Each tower of a delta printer has a belt motor in the base, and this part holds the motor and lets the belt be tensioned. The datum is the shaft's axis at the motor's front face.

- Motor: NEMA 17, 42.3 mm square, four M3 holes on 31 mm, pilot 22 mm; it may reach 55 °C.
- The pulley, 16 mm across, begins 7.5 mm in front of the face. The belt's middle is at 19 mm, pulling up with 40 N, or about 75 N if the motor stalls while lowering.
- The base has two upright guide slots, 7.3 mm wide from the motor's face forward. They are 62.3 mm across their floors and 44.3 mm between their mouths, and end 9.5 mm below the shaft.
- M3 x 25 screws come up at x ±26, 3.5 mm in front of the face. Their heads bear 20 mm below the shaft.
- It moves 1.5 mm up and down from mid-position.
- Free height: 23 mm below the shaft, 24 mm above.
- Yearly need: 9,000.

A plate 7 mm thick fills the slots with 0.3 mm of play and stays 0.5 mm behind the pulley. Its body matches the motor's square, and ears widen it to 62 mm to run in the slots. The belt pulls 15.5 mm in front of the plate's middle, so 40 N tries to tip it with 620 N mm. The ears are therefore 26 mm tall, to spread that along the slots.

Each ear has a pocket for an M3 lock nut. The screws from below pull on these nuts and draw the mount down against the belt, 20 N each. Below each pocket, 6 mm of plastic takes that pull.

The motor's four screws sit in counterbores over 4 mm of material, so their heads don't stand out of the face that slides in the base. A 22.2 mm bore centres the motor.

ABS keeps its stiffness at 55 °C, where PLA begins to soften. The plate prints flat on the motor's face.

The model, in FreeCAD:

```python
"""Motor mount. Carries a tower's motor on its NEMA 17 face. Its ears slide in the base, and two screws in lock nuts draw it down against the belt.
From the datum, y points up and z forward. MOTOR_Z, EAR_Z and MOUNT_NUT_Z are heights above the table."""

import FreeCAD as App
import Part
from FreeCAD import Vector

SIDES = (-1, 1)
PUSH_FIT = 0.2
LEAD_IN = 0.5
M3_CLEAR = 3.4
M3_HEAD = 6.2
M3_NUT = (5.5, 2.4, 4)
MOTOR_S = 42.3
MOTOR_P = 31
MOTOR_PILOT = 22
MOTOR_Z = 28
MOUNT_T, MOUNT_CORNER, MOUNT_GRIP, MOUNT_EAR_X, MOUNT_EAR, MOUNT_EAR_H = 7, 2, 4, 26, 5, 26
EAR_Z = 20
MOUNT_NUT_Z = 26
MOTOR_HOLES = [(sx * MOTOR_P / 2, sy * MOTOR_P / 2) for sx in SIDES for sy in SIDES]


def socket_bore(d, depth):
    """A blind bore down from z = 0 with a lead-in at its mouth."""
    bore = Part.makeCylinder(d / 2, depth, Vector(0, 0, -depth))
    return bore.fuse(Part.makeCone(d / 2, d / 2 + LEAD_IN, LEAD_IN, Vector(0, 0, -LEAD_IN)))


mount = Part.makeBox(MOTOR_S, MOTOR_S, MOUNT_T, Vector(-MOTOR_S / 2, -MOTOR_S / 2, 0))
mount = mount.makeFillet(MOUNT_CORNER, [e for e in mount.Edges if e.BoundBox.ZLength > MOUNT_T / 2])
ear_x = MOUNT_EAR_X + MOUNT_EAR
ears = Part.makeBox(2 * ear_x, MOUNT_EAR_H, MOUNT_T, Vector(-ear_x, EAR_Z - MOTOR_Z, 0))
mount = mount.fuse(ears).removeSplitter()

mount = mount.cut(socket_bore(MOTOR_PILOT + PUSH_FIT, MOUNT_T).rotated(Vector(0, 0, 0), Vector(1, 0, 0), 180))
for x, y in MOTOR_HOLES:
    mount = mount.cut(Part.makeCylinder(M3_CLEAR / 2, MOUNT_T, Vector(x, y, 0)))
    mount = mount.cut(Part.makeCylinder(M3_HEAD / 2, MOUNT_T - MOUNT_GRIP, Vector(x, y, MOUNT_GRIP)))
for side in SIDES:
    x = side * MOUNT_EAR_X
    mount = mount.cut(Part.makeCylinder(M3_CLEAR / 2, MOTOR_S, Vector(x, -MOTOR_S / 2, MOUNT_T / 2), Vector(0, 1, 0)))
    nut_w, nut_h = M3_NUT[0] + PUSH_FIT, M3_NUT[2] + PUSH_FIT
    mount = mount.cut(Part.makeBox(nut_w, nut_h, MOUNT_T, Vector(x - nut_w / 2, MOUNT_NUT_Z - MOTOR_Z, 0)))

result = mount.removeSplitter()
Part.show(result)
```
